A toy buggy has a roll cage of round bars, and this panel is its roof. It is the first thing a buyer sees in the box and the first thing to touch the floor when the car rolls over.

Datum: car's middle, on the seats of the two front bosses; y runs rearward.
- Cage bosses, 4.5 mm across, for 2 mm screws: x ±20, y 0, z 0, and x ±21.5, y 33, z 1.8.
- The roof bars are 3.4 mm thick and form a frame on x ±24, from y -2.3 to 36.2. Their joints top out at z -0.3 (y -2.3), 1.6 (y 16.5) and 1.7 (y 36.2). The panel should cover the frame without rocking on it.
- Overturned, the car rests up to 7 N on the roof.
- High gloss, with a new colour possible each season.
- 100,000 a year.

The bar joints lie on a shallow arc, so the panel is part of a cylinder of 200 mm radius. It is 1 mm thick and its underside passes 0.1 mm over the joints. Only the four bosses carry it, and it cannot rock on the bars.

It measures 51.2 x 41 mm, which covers the frame to within 0.7 mm at each edge, and its corners are rounded 1.5 mm.

I mould it in ABS, which takes a gloss straight from a polished tool. The colour is in the granules, so a new season needs no paint and no new mould. A gate at one side keeps its mark off the top.

A screw head would sit askew on the curve. Each hole therefore has a small level pad, 1.1 mm thick and flat on both faces. The heads stand 1.7 mm proud, so a car that lies flat on its roof rests on them and not on the glossy skin. Once it tips sideways from there by more than about 15°, the panel's side edge meets the floor, and the gloss will scuff there.

CAD program (CadQuery, mm):

```python
"""Roof panel. The brief's datum lies at y -8.5, z 42.5 here; the axes run the same way."""

import math
import cadquery as cq

HIP_X = 42.5
CLEAR_D = 2.2
SEAT_D = 4.2
BOSS_D = 4.4
PANEL_T, PAD_T = 1, 1.1
ROOF_ARC = (19, 45.5, 200)
ROOF = [(25.6, -12), (25.6, 29)]
ROOF_SCREWS = [(20, -8.5), (21.5, 24.5)]
SIDES = (1, -1)


def both_sides(points):
    return [(side * x, *rest) for x, *rest in points for side in SIDES]


def arc_at(arc, y):
    crest_y, crest, radius = arc
    return crest - radius + math.sqrt(radius**2 - (y - crest_y) ** 2)


def arc_band(arc, ys, outer, inner):
    """The strip between two depths under an arc, drawn in a plane whose first axis is the car's y."""
    spots = (ys[0], sum(ys) / 2, ys[1])
    top, under = ([(y, arc_at(arc, y) - depth) for y in spots] for depth in (outer, inner))
    return (
        cq.Workplane("YZ")
        .moveTo(*top[0])
        .threePointArc(top[1], top[2])
        .lineTo(*under[2])
        .threePointArc(under[1], under[0])
        .close()
    )


def screw_pad(body, at):
    """A level seat for a screw in a curved panel."""
    seat = cq.Workplane("XY", origin=at)
    return (
        body.union(seat.circle(BOSS_D / 2).extrude(-PAD_T))
        .cut(seat.circle((SEAT_D - 0.2) / 2).extrude(2))
        .cut(seat.workplane(offset=-PAD_T).circle((BOSS_D + 0.4) / 2).extrude(-1))
        .cut(seat.circle(CLEAR_D / 2).extrude(-PAD_T))
    )


half_outline = ROOF
arc = ROOF_ARC
screws = ROOF_SCREWS

outline = (
    cq.Workplane("XY")
    .polyline(half_outline + [(-x, y) for x, y in reversed(half_outline)])
    .close()
    .extrude(2 * arc[1])
    .edges("|Z")
    .fillet(1.5)
)

panel = (
    arc_band(arc, (half_outline[0][1] - 1, half_outline[-1][1] + 1), 0, PANEL_T)
    .extrude(HIP_X, both=True)
    .intersect(outline)
)
for x, y in both_sides(screws):
    panel = screw_pad(panel, (x, y, arc_at(arc, y)))

result = panel
```
